The last gear of a small drive turns a crank that runs in a 3 mm wooden frame. Datum: crank axis at the face of the pedal disc that carries the gear; z towards the frame.

- Shaft: 3.5 mm plug with a flat 1.4 mm from its axis. The gear must sit on it without rocking.
- Frame: face at z = 3.35; a 12 mm boss round the crank, with tubes running out from it. The gear also has to limit the crank's tilt against that boss.
- The other crank half, 5.5 mm across, stops against the gear at z = 3.2.
- Driving gear: 24 teeth, module 0.5, 20°, shift −0.4, tips at 6.3 mm radius. Centres 16.0 mm, but anywhere from 15.85 to 16.4 after gluing. Its face lies at z = 1.35 to 2.55 and may wander sideways.
- Reduction 5:3.
- Radius at most 11.5 mm.
- 7.5 mN m stalled, 48 rpm, dry.
- 5,000 a year.

Hand gluing decides the tooth form here. The reduction gives 40 teeth. They are made long, with tips at 10.75 mm, so that at 16.4 mm centres they still overlap the driving teeth by 10.75 + 6.3 − 16.4 = 0.65 mm. The face is 3 mm wide for a 1.2 mm driver and so takes up sideways errors.

Injection-moulded acetal runs dry against both the driver and the wooden boss.

An 11 mm hub stands 0.2 mm proud of the teeth. It meets the frame's boss first, which keeps the teeth off the tubes, and its width limits the crank's tilt.

From the disc side the gear is cored out 1.7 mm deep. Web, rim and hub are then about 1.3 to 1.5 mm thick, 1.7 mm behind the bore's flat, and cool at much the same rate, and the gate sits at the bottom of this pocket, where its stub touches nothing.

The bore has a flat to match the plug. Two small crush ribs opposite press the plug onto that flat and take up the play.

CAD program (CadQuery, mm):

```python
"""Crank gear. Cored out from z = 0, the side that lies against the pedal disc."""

import math
import cadquery as cq

GRIP = 0.1  # interference between two mouldings, on the diameter
RIB_R, RIB_CREST, RIB_ROOM = 0.3, 0.05, 0.1  # crush ribs: radius, what comes off the crest, and the bore's room between them
DRAFT, LEAD_IN, INSIDE_R = 1, 0.3, 0.4
MODULE, PRESSURE_ANGLE, BACKLASH, ROOT_R = 0.5, 20, 0.1, 0.15
CRANK_TEETH = 40
CRANK_SHIFT = 0.3
CRANK_ADDENDUM = 1.2
COLLAR_D = 11
PLUG_D = 3.5
PLUG_FLAT = 1.4
CRANK_GEAR_FACE, CRANK_GEAR_HUB = 3, 0.2  # the driving wheel runs 0.45 inside the teeth's one end and 1.35 from the disc
CRANK_GEAR_WALL = 1.3  # web, rim and hub


def polar(r, degrees):
    return cq.Vector(r * math.cos(math.radians(degrees)), r * math.sin(math.radians(degrees)))


def round_or_flatted(diameter, flat=None):
    """A circle; with flat, it is cut off so far from its middle."""
    r = diameter / 2
    if not flat:
        return cq.Workplane("XY").circle(r)
    x = math.sqrt(r**2 - flat**2)
    return cq.Workplane("XY").moveTo(x, flat).lineTo(-x, flat).threePointArc((0, -r), (x, flat)).close()


def plain_bore(diameter, depth, flat=None):
    """A bore up from z = 0, with a lead-in."""
    section, mouth = round_or_flatted(diameter, flat), round_or_flatted(diameter + 2 * LEAD_IN, flat and flat + LEAD_IN)
    return section.extrude(depth).union(mouth.extrude(LEAD_IN, taper=45))


def involute_gear(teeth, shift=0, addendum=1, dedendum=1.25):
    """Outline of a spur gear with a tooth on +x; it gives half of the mesh's backlash."""
    alpha = math.radians(PRESSURE_ANGLE)
    pitch = MODULE * teeth / 2
    base, root, tip = pitch * math.cos(alpha), pitch + MODULE * (shift - dedendum), pitch + MODULE * (shift + addendum)
    thickness = MODULE * (math.pi / 2 + 2 * shift * math.tan(alpha)) - BACKLASH / 2

    def half_angle(r):
        roll = math.acos(min(base / r, 1))
        return math.degrees(thickness / (2 * pitch) + math.tan(alpha) - alpha - math.tan(roll) + roll)

    def center_arc(r, start, end):
        return cq.Edge.makeThreePointArc(polar(r, start), polar(r, (start + end) / 2), polar(r, end))

    start, step = max(base, root + ROOT_R), 360 / teeth
    foot = half_angle(start) + math.degrees(ROOT_R / root)
    radii = [start + (tip - start) * (k / 4) ** 1.5 for k in range(5)]
    edges = []
    for middle in (k * step for k in range(teeth)):
        for way in (-1, 1):
            edges.append(cq.Edge.makeSpline([polar(r, middle + way * half_angle(r)) for r in radii]))
            flank = middle + way * half_angle(start)
            if root + ROOT_R < start:
                edges.append(cq.Edge.makeLine(polar(root + ROOT_R, flank), polar(start, flank)))
            edges.append(cq.Edge.makeTangentArc(polar(root + ROOT_R, flank), polar(-1, flank), polar(root, middle + way * foot)))
        edges.append(center_arc(tip, middle - half_angle(tip), middle + half_angle(tip)))
        edges.append(center_arc(root, middle + foot, middle + step - foot))
    return cq.Workplane("XY").add(cq.Wire.assembleEdges(edges)).toPending()


teeth = involute_gear(CRANK_TEETH, CRANK_SHIFT, CRANK_ADDENDUM)
length, flat = CRANK_GEAR_FACE + CRANK_GEAR_HUB, PLUG_FLAT - GRIP / 2
clear, crests = round_or_flatted(PLUG_D + RIB_ROOM, flat), plain_bore(PLUG_D - GRIP, length, flat)

gear = (
    teeth.extrude(CRANK_GEAR_FACE)
    .union(cq.Workplane("XY").circle(COLLAR_D / 2).extrude(length))  # keeps the teeth off the frame
    .edges("%CIRCLE")
    .filter(lambda e: abs(e.radius() - COLLAR_D / 2) < 0.01 and abs(e.Center().z - CRANK_GEAR_FACE) < 0.01)
    .fillet(CRANK_GEAR_HUB / 2)
)

depth = CRANK_GEAR_FACE - CRANK_GEAR_WALL
hub = cq.Workplane("XY").circle(PLUG_D / 2 + CRANK_GEAR_WALL).extrude(depth, taper=-DRAFT)
pocket = (
    cq.Workplane("XY")
    .circle(MODULE * (CRANK_TEETH / 2 - 1) - CRANK_GEAR_WALL)
    .extrude(depth, taper=DRAFT)
    .cut(hub)
    .faces(">Z")
    .edges()
    .fillet(INSIDE_R)
)

# Bore: two ribs press the plug on its flat
ribs = (
    cq.Workplane("XY")
    .pushPoints([polar((PLUG_D - GRIP) / 2 + RIB_R - RIB_CREST, angle) for angle in (210, 330)])
    .circle(RIB_R)
    .extrude(length)
)
bore = clear.extrude(length).cut(ribs)

result = gear.cut(pocket).cut(bore).cut(crests)
```
